A pair of these supports carries the battery tray of a small survey boat above its flat ASA floor, so 300 are needed a year. The tray, 206 mm long, is held to each support by two M4 countersunk screws 124 mm apart, whose ends reach 7 mm below the tray; two other screw tips hang 4 mm below it, inboard of the supports, and must stay clear of the floor, and bilge water must be able to run beneath. Tray and packs weigh 6 kg, and at 3 g, up or down, each support sees about 90 N.

The tray needs a gap, a thread and a surface that bonds to ASA. A plain ABS bar gives all three: it is sawn from 12 mm square stock, with nothing to machine but two holes.

At 12 mm high it leaves 8 mm under the hanging screw tips, and water passes between the two bars. The length of 144 puts 10 mm of bar beyond each screw. The glued face is 12 × 144 = 1,728 mm², so 90 N gives only 0.05 MPa.

The holes are 5 mm across and 10 deep, for M4 threaded inserts 8 long, because a thread cut straight into ABS wears when the tray is removed. The drill's point stops 0.5 mm short of the underside, and 3.5 mm of wall remains on each side.

The model, in CadQuery:

```python
"""Bearer."""

import cadquery as cq

INSERT_D = 5
INSERT_L = 8
BEARER = 12
BEARER_L = 144
BEARER_PITCH = 124


def bore(d, depth):
    """A drilled hole as a tool body, with its point; its mouth is at the origin and it goes down."""
    return (
        cq.Workplane("XZ")
        .polyline([(0, 3), (d / 2, 3), (d / 2, -depth), (0, -depth - 0.3 * d)])
        .close()
        .revolve(360, (0, 0), (0, 1))
    )


INSERT_HOLE = INSERT_L + 2
BEARER_INSERTS = [(BEARER_PITCH / 2, 0), (-BEARER_PITCH / 2, 0)]

bearer = cq.Workplane("XY").box(BEARER_L, BEARER, BEARER)
for x, y in BEARER_INSERTS:
    bearer = bearer.cut(bore(INSERT_D, INSERT_HOLE).translate((x, y, BEARER / 2)))

result = bearer
```
